- Carries one end of a wide keycap up and down, and passes its motion to a levelling wire.
- Datum: circuit board's top z = 0, slider's axis x = y = 0, y rearwards.
- Guide: bore 4.6 x 6.4 mm; at the rear a groove 1.2 deep, closed at z = 6.2, which must stop the slider when the cap is pulled off. Put in from below.
- Wire: Ø1.6, turning about y = −8.255, z = 1.6. Its arm comes in through a front slot 2.2 wide, 30° above the board at rest and 6° pressed.
- Cap: cross socket with arms 4.1 long, 1.4 wide along x and 1.2 along y, 3.6 deep; ribs in it grip arms of 1.3 and 1.1. Its mouth is at z = 11.6 at rest.
- Stroke 4 mm, without touching the board. Typed on all day.
- 240,000 a year.

Constant sliding against housing and wire, without grease to rely on, points to acetal. It is injection-moulded and parted through the wire lips, so no slide is needed.

The body is 4 x 6 x 7.3 mm. That puts its foot 4.3 mm above the board at rest and leaves 0.3 mm at the bottom of the stroke. Two rear lugs, 1.6 mm high, meet the groove's roof after 0.3 mm of upward play.

The wire's arm lies between two round lips, Ø1 with centres 3.3 mm apart. Round lips let the arm change its angle. The play is 3.3 x cos 30.4° − 1 − 1.6 = 0.25 mm at rest and about 0.7 mm pressed, so some rattle at the bottom is the price of a plain straight arm.

Cheeks of 0.9 mm flank the slot. A 1.2 mm shoulder closes it and carries the 4 mm cross, which has a lead-in.

The part in FreeCAD (millimetres):

```python
"""Stabiliser slider, drawn with its foot at z = 0, which is 4.3 mm above the board's top at rest."""

import math

import FreeCAD as App
import Part
from FreeCAD import Vector

RIB = 1.2
STROKE = 4
CAP_Z = -0.5  # the keycap's rim, from the case's top face, as are PLATE_TOP and BOARD_TOP
POST_Z = 0.6
CROSS, CROSS_ARMS, CROSS_H, CROSS_LEAD = 4, (1.3, 1.1), 3.6, 0.4  # MX-type stem: the arm along X is the thicker
PLATE_TOP = -6.5
BOARD_TOP = PLATE_TOP - 5  # MX-type plate mount
SLIDER_SIZE = (4, 6)
SLIDER_LIFT = 0.3
LUG_L, LUG_H, SLIDER_EYE_Z, LIP_D, LIP_PITCH, ARM_SLOT = 1.2, 1.6, 2.15, 1, 3.3, 2.2
SLIDER_H = CAP_Z + POST_Z - BOARD_TOP - STROKE - SLIDER_LIFT


def stem_cross():
    """The MX-type stem cross, with a lead-in."""
    arms = []
    inset = CROSS_LEAD * math.tan(math.radians(20))
    for size in ((CROSS, CROSS_ARMS[0]), (CROSS_ARMS[1], CROSS)):
        x, y = size[0] / 2, size[1] / 2
        arm = Part.makeBox(2 * x, 2 * y, CROSS_H - CROSS_LEAD, Vector(-x, -y, 0))
        # A wedge narrows along Y, so it is stood up along Z
        lead = Part.makeWedge(-x, 0, -y, -y + inset, -x + inset, x, CROSS_LEAD, y, y - inset, x - inset)
        lead.rotate(Vector(0, 0, 0), Vector(1, 0, 0), 90)
        lead.translate(Vector(0, 0, CROSS_H - CROSS_LEAD))
        arms.append(arm.fuse(lead))
    return arms[0].fuse(arms[1])


# Two cheeks under a shoulder, each with a lug at the rear that stops it in the housing
width, depth = SLIDER_SIZE
slider = Part.makeBox(width, depth, SLIDER_H, Vector(-width / 2, -depth / 2, 0))
slider = slider.fuse(Part.makeBox(width, depth / 2 + LUG_L, LUG_H, Vector(-width / 2, 0, 0)))
slider = slider.cut(Part.makeBox(ARM_SLOT, 2 * depth, SLIDER_H - RIB, Vector(-ARM_SLOT / 2, -depth, 0)))

# The wire's arm lies between two round lips
lip_x = -ARM_SLOT / 2
lower_lip = Part.makeCylinder(
    LIP_D / 2, ARM_SLOT, Vector(lip_x, 0, SLIDER_EYE_Z - LIP_PITCH / 2), Vector(1, 0, 0)
)
upper_lip_z = SLIDER_EYE_Z + LIP_PITCH / 2
left = Vector(lip_x, -LIP_D / 2, upper_lip_z)
bottom = Vector(lip_x, 0, upper_lip_z - LIP_D / 2)
right = Vector(lip_x, LIP_D / 2, upper_lip_z)
sides = Part.makePolygon([
    right,
    Vector(lip_x, LIP_D / 2, SLIDER_H - RIB),
    Vector(lip_x, -LIP_D / 2, SLIDER_H - RIB),
    left,
])
profile = Part.Wire([Part.Arc(left, bottom, right).toShape()] + sides.Edges)
upper_lip = Part.Face(profile).extrude(Vector(ARM_SLOT, 0, 0))
slider = slider.fuse(lower_lip).fuse(upper_lip)

slider = slider.fuse(stem_cross().translated(Vector(0, 0, SLIDER_H)))

result = slider.removeSplitter()
Part.show(result)
```
